An M8 bolt clamps the laminated upper yoke of a reactor between two steel straps. If it touched the steel along its length it could close a shorted turn. This part keeps it away.

- The yoke is 62 mm thick with a 12.5 mm hole. Each strap adds 1.5 mm and has an opening 13 mm wide.
- At one end an insulating washer, 1.5 mm thick with a 12.1 mm bore, lies on the strap. The part is bonded into it, flush with its outer face.
- At the other end a steel washer or bracket with a 9 mm hole lies on the strap.
- The bolt is tightened to 20 N m. None of its clamping force may pass through this part.
- 3,600 a year.

The space between an 8 mm bolt and a 12.5 mm hole suits a stock tube of filament-wound glass-epoxy, 12 mm outside with a 1.5 mm wall. It leaves 0.5 mm round the bolt and 0.25 mm in the yoke, and fits the washer's 12.1 mm bore with just enough room for adhesive. Sawing to length is the only work.

The length matters most. From the insulating washer's outer face to the far strap's outer face is 62 + 3 + 1.5 = 66.5 mm. The sleeve is 65 mm, so 1.5 mm stays free at the far end and the bolt clamps the core and not the tube. The sleeve then ends level with the yoke's face, so the whole hole in the steel is lined. The bolt may touch the strap beyond it, because the other end is insulated.

The part in FreeCAD (millimetres):

```python
"""Bolt sleeve."""

import FreeCAD as App
import Part
from FreeCAD import Vector

STRIP = 61
STACK = 62
CORE_BOTTOM = 3
CORE_TOP = 280
LOW_BOLT = CORE_BOTTOM + STRIP / 2
HIGH_BOLT = CORE_TOP - STRIP / 2
STRAP_T = 1.5
STRAP_FACE = STACK / 2 + STRAP_T
PLATE = 3  # thickness of the reactor's feet, which only the lower yoke's bolts clamp
INSULATOR_T = 1.5
BOLT_SLEEVE_D, BOLT_SLEEVE_WALL = 12, 1.5
BOLT_SLEEVE_PLAY = 1.5  # at its free end, so that it takes none of the clamping force
CLAMP_FACE = {LOW_BOLT: STRAP_FACE + PLATE, HIGH_BOLT: STRAP_FACE}  # from the yoke's middle to the outside of the feet at the lower yoke, and of the straps at this one
BOLT_SLEEVE_LENGTH = {z: 2 * face + INSULATOR_T - BOLT_SLEEVE_PLAY for z, face in CLAMP_FACE.items()}
row = HIGH_BOLT
outside = BOLT_SLEEVE_D
bore = BOLT_SLEEVE_D - 2 * BOLT_SLEEVE_WALL
height = BOLT_SLEEVE_LENGTH[row]

sleeve = Part.makeCylinder(outside / 2, height)
hole = Part.makeCylinder(bore / 2, height + 2, Vector(0, 0, -1))

result = sleeve.cut(hole)
Part.show(result)
```
